- Clamps the earthing wire of an outdoor steel enclosure to its back; 20,000 a year.
- Datum: the fixing screw's axis, on the back's inside face; y along the wire, mm.
- Fixing: one M6 screw from the front; head 12 across and 4.6 high, on a washer 14 across and 1.5 thick.
- Two dimples in the back, 4 across and 0.9 high, at (±10.2, 20), are there to stop the lug turning.
- Wire: 14 to 2 AWG, up to about 7.4 across. It runs straight on over the fixing screw and is clamped from the front by an M6 set screw, 16 long.
- Must stay tight and conductive in damp air.

Because the wire crosses the fixing screw, its height is settled first. A tongue 5 thick, the washer and the head reach 11.1 mm. The wire's hole is 8.5 across and centred 16 up, so its lower edge is at 11.75, just clear.

The lug is an L: the tongue with the fixing hole, and a block 14 long and 27 high behind it. Both lie in one section, so it is extruded in 6061-T6 and sawn 16 wide. Only the three holes are drilled, and tin plating keeps the joint sound.

Sixteen wide puts the sides 0.2 from the dimples, so the lug cannot turn while the wire is clamped, and leaves 3.7 of wall on each side of the wire. Above the hole 6.7 mm of metal remains for the M6 thread, a little over one diameter. The block starts 9 from the screw's axis, clear of the washer even at its inner corner radius.

The part in FreeCAD (millimetres):

```python
"""Ground lug. 14 to 2 AWG; about its fixing screw."""

import math

import FreeCAD as App
import Part
from FreeCAD import Vector

EARTH_W = 16
EARTH_L = 14
EARTH_H = 27
EARTH_TONGUE = 5
EARTH_Y = 16
EARTH_WIRE, EARTH_WIRE_Z = 8.5, 16  # the wire passes over the fixing screw's head


def rounded(*corners):
    """Outline on the YZ plane through square corners (y, z, radius)."""
    points = [Vector(0, y, z) for y, z, radius in corners]
    arcs = []
    for i, (y, z, radius) in enumerate(corners):
        corner = points[i]
        back = (points[i - 1] - corner).normalize()
        ahead = (points[(i + 1) % len(points)] - corner).normalize()
        middle = corner + (back + ahead) * (radius * (1 - math.sqrt(0.5)))
        arcs.append((corner + back * radius, middle, corner + ahead * radius))
    edges = []
    for i, (start, middle, end) in enumerate(arcs):
        edges.append(Part.Arc(start, middle, end).toShape())
        edges.append(Part.makeLine(end, arcs[(i + 1) % len(arcs)][0]))
    return Part.Face(Part.Wire(edges))


def earth_section():
    near, far = EARTH_Y - EARTH_L / 2, EARTH_Y + EARTH_L / 2
    return rounded((-8, 0, 0.5), (far, 0, 0.5), (far, EARTH_H, 1), (near, EARTH_H, 1), (near, EARTH_TONGUE, 1.5), (-8, EARTH_TONGUE, 1))


section = earth_section().translated(Vector(-EARTH_W / 2, 0, 0))
lug = section.extrude(Vector(EARTH_W, 0, 0))
lug = lug.cut(Part.makeCylinder(3.3, EARTH_TONGUE + 2, Vector(0, 0, -1)))
lug = lug.cut(Part.makeCylinder(EARTH_WIRE / 2, EARTH_L + 2, Vector(0, EARTH_Y - EARTH_L / 2 - 1, EARTH_WIRE_Z), Vector(0, 1, 0)))
lug = lug.cut(Part.makeCylinder(3, EARTH_H - EARTH_WIRE_Z + 1, Vector(0, EARTH_Y, EARTH_WIRE_Z)))  # M6

result = lug
Part.show(result)
```
